- Job: carries one lid arm of a delivery robot, and turns it through a clutch that slips when the lid is blocked.
- Datum: the middle of the lid motor; distances run outward along the hinge axis.
- Motor: gearbox boss ends at 13.3 mm. Its 6 mm shaft ends at 26.5 mm and has a flat.
- Hinge pin: 6 mm, from 44 to 74 mm. It turns in a bush whose flange begins at 67 mm, and must be fixed to this part.
- Arm: 3 mm steel, from 56 to 59 mm, with a 10.3 mm hole.
- Clutch parts: fibre washer 20 × 10.5 × 1 mm on the arm's inner side; on the outer side a disc spring 20 × 10.2 mm, 1.15 mm high when fitted, and two M10 × 0.75 nuts, 2 mm each.
- The spring presses with 400 N; the clutch slips at 1 N m.
- The motor's angle must be adjustable at assembly.
- 2,000 a year.

Shaft, pin and arm share one axis, so this is a lathe part. Bore, spigot and thread are cut in one chucking, which keeps them concentric.

- **Material:** 6061-T6 aluminium from bar.
- **Body:** 22 mm in diameter and 37 mm long, from 18 to 55 mm. Its shoulder backs the whole 20 mm washer.
- **Spigot:** 10 mm in diameter, threaded M10 × 0.75. Washer, arm, spring and nuts take 9.15 mm of its 11.2 mm. It ends 0.8 mm short of the bush's flange, as end float.
- **Bore:** reamed to 6.02 mm right through. The motor's shaft enters by 8.5 mm and the pin by 22.2 mm.
- **Set screws:** M4, 5 and 31 mm from the inner end, one for the shaft's flat and one for the pin. The angle between motor and arm is set at the clutch, before its nuts are tightened.
- **Strength:** the thread's root leaves about 36 mm² round the bore, so the spring's 400 N gives 11 MPa.

The model, in build123d:

```python
"""Arm hub. Takes the motor's shaft at one end and the hinge pin at the other; the arm and its slip clutch sit on the spigot.

z runs outward along the hinge axis from the hub's inner end, which lies 18 mm from the middle of the lid motor."""

from build123d import *

LEAD_IN = 0.6
HUB_D = 22
HUB_FROM = 18
ARM_V = 56
PIN_D = 6
SET_SCREWS = (5, 31)
SPIGOT_D = 10
LINING_T = 1
HUB_FLOAT = 0.8
CHEEK_V = 68
PIVOT_FLANGE = 1
HUB_L, HUB_BODY, HUB_BORE, BORE_LEAD = CHEEK_V - PIVOT_FLANGE - HUB_FLOAT - HUB_FROM, ARM_V - LINING_T - HUB_FROM, PIN_D + 0.02, 0.4
X = Vector(1, 0, 0)
Z = Vector(0, 0, 1)
UP = (Align.CENTER, Align.CENTER, Align.MIN)


def at(x, y, z, way=Z):
    return Plane((x, y, z), z_dir=way).location


with BuildPart() as hub:
    Cylinder(HUB_D / 2, HUB_BODY, align=UP)
    chamfer(hub.edges().filter_by(GeomType.CIRCLE), LEAD_IN)
    Cylinder(SPIGOT_D / 2, HUB_L, align=UP)
    chamfer(hub.edges().sort_by(Axis.Z)[-1], LEAD_IN)
    Hole(HUB_BORE / 2)
    chamfer(hub.edges().filter_by(GeomType.CIRCLE).group_by(SortBy.RADIUS)[0], BORE_LEAD)
    with Locations(*[at(0, 0, z, X) for z in SET_SCREWS]):
        Cylinder(2, HUB_D, align=UP, mode=Mode.SUBTRACT)

result = hub.part
```
